- Leg between a mixer's tray and one of the four idler cranks it circles on, with a fifth, driven crank in the middle; orbit 4 mm across, up to 2,500 rpm.
- Datum: the tray's underside. The tray is 2.5 mm sheet with a 6.6 mm hole on the leg's axis, screwed from above.
- Bearing 608, 8 × 22 × 7 mm, from 34 to 41 mm down. The crank's pin ends 31.5 mm down. A fixed pillar's top is 48 mm down.
- Passes a fixed 44 mm opening in a cover 11 mm down. The cover must lift off over the leg.
- One of the four legs also takes the tray's earth lead, with an M4 ring terminal, about 23 mm down.
- Loads: up to 80 N down; 70 N sideways, turning round the bearing's outer ring.
- Up to 70 °C; splashes of water and ethanol.
- 2,400 a year, all alike.

The leg is shaken with the tray, so it is aluminium 6061, turned from bar.

The lower end is a 32 mm cup for the bearing; above it the leg narrows to 25 mm to save moving mass. Even the cup passes the 44 mm opening, so the cover lifts off without dismantling the crank.

The bearing's outer ring sees a turning load and must be tight. The seat is 0.015 mm under size; at 70 °C it loses 11 × 10⁻⁶ × 22 × 50 = 0.012 mm, which leaves 0.003 mm. But a standard 608 may itself be up to 0.009 mm under 22 mm, and with the press fit alone would then be 0.006 mm loose. So the ring is also set in with bearing retaining compound good for 70 °C, kept off the seals. It no longer pulls out, so a worn bearing is replaced together with its leg and the crank clipped into it. A 2 mm shoulder takes the weight and a circlip stops the ring from below. The cup's roof clears the pin by 1 mm.

An M6 thread 16 mm deep takes the tray's screw. A milled flat, 9 mm high, with an M4 hole gives the earth terminal a square seat. All four legs have it, so there is only one kind to make and none can be fitted wrongly.

The model, in FreeCAD:

```python
"""Tray support. Z points up from the cup's mouth, 44 mm under the brief's datum, the tray's underside."""

import FreeCAD as App
import Part
from FreeCAD import Vector

PITCH = {3: 0.5, 4: 0.7, 5: 0.8, 6: 1, 10: 1.5}
EDGE = 0.5  # broken edge
FOOT_H = 18
BASE_T = 8
DECK = FOOT_H + BASE_T
TRAY_Z = 132
CUP_FIT = 0.015  # press fit; the ring is also set in with retaining compound, for 70 C
SMALL = (8, 22, 7)
SMALL_CLIP = (23, 1.1, 3)
LEDGE = 2  # shoulder behind an outer ring
PILLAR_H = 58
CRANK_STEP = 5
CRANK_Z = DECK + PILLAR_H - SMALL_CLIP[2]
CRANK_RISE = 2 * CRANK_STEP  # from the pillar's bearings to the support's
SUPPORT_Z = CRANK_Z + CRANK_RISE - SMALL_CLIP[2]
SUPPORT_D, SUPPORT_H, SUPPORT_TAP = 25, TRAY_Z - SUPPORT_Z, 16
CUP_D, CUP_H, CUP_DEPTH = 32, 16, 13.5
BOND_FACE, BOND_W, BOND_TAP = Vector(-11, 0, CUP_H + 5), 9, 8  # flat for the tray's earth lead


def blind(shape, spot, inward, thread, depth):
    """Tapped hole under a face, drilled three pitches deeper than the thread."""
    core, deep = (thread - PITCH[thread]) / 2, depth + 3 * PITCH[thread]
    shape = shape.cut(Part.makeCylinder(thread / 2, depth, spot, inward))
    return shape.cut(Part.makeCylinder(core, deep, spot, inward))


def seat_profile(bearing, fit, clip, count, depth):
    """Bore for ball bearings behind a circlip, as (radius, depth) from the mouth."""
    r, (recess, width, mouth) = (bearing[1] - fit) / 2, clip
    floor = mouth + count * bearing[2]
    return [(r + EDGE, 0), (r, EDGE), (r, mouth - width), (recess / 2, mouth - width), (recess / 2, mouth), (r, mouth), (r, floor), (r - LEDGE, floor), (r - LEDGE, depth)]


def turned(profile):
    """Revolves (radius, height) points about the Z axis."""
    points = [Vector(r, 0, z) for r, z in profile]
    section = Part.Face(Part.makePolygon(points + points[:1]))
    return section.revolve(Vector(0, 0, 0), Vector(0, 0, 1), 360)


def rod_profile(d, h):
    return [(d / 2 - EDGE, 0), (d / 2, EDGE), (d / 2, h - EDGE), (d / 2 - EDGE, h)]


SUPPORT_OUTSIDE = rod_profile(CUP_D, CUP_H) + [(SUPPORT_D / 2, CUP_H)] + rod_profile(SUPPORT_D, SUPPORT_H)[2:]

support = turned([*SUPPORT_OUTSIDE, (0, SUPPORT_H), (0, CUP_DEPTH), *seat_profile(SMALL, CUP_FIT, SMALL_CLIP, 1, CUP_DEPTH)[::-1]])
support = blind(support, Vector(0, 0, SUPPORT_H), Vector(0, 0, -1), 6, SUPPORT_TAP)
corner = BOND_FACE - Vector(SUPPORT_D, SUPPORT_D / 2, BOND_W / 2)
support = support.cut(Part.makeBox(SUPPORT_D, SUPPORT_D, BOND_W, corner))
support = blind(support, BOND_FACE, Vector(1, 0, 0), 4, BOND_TAP)

result = support
Part.show(result)
```
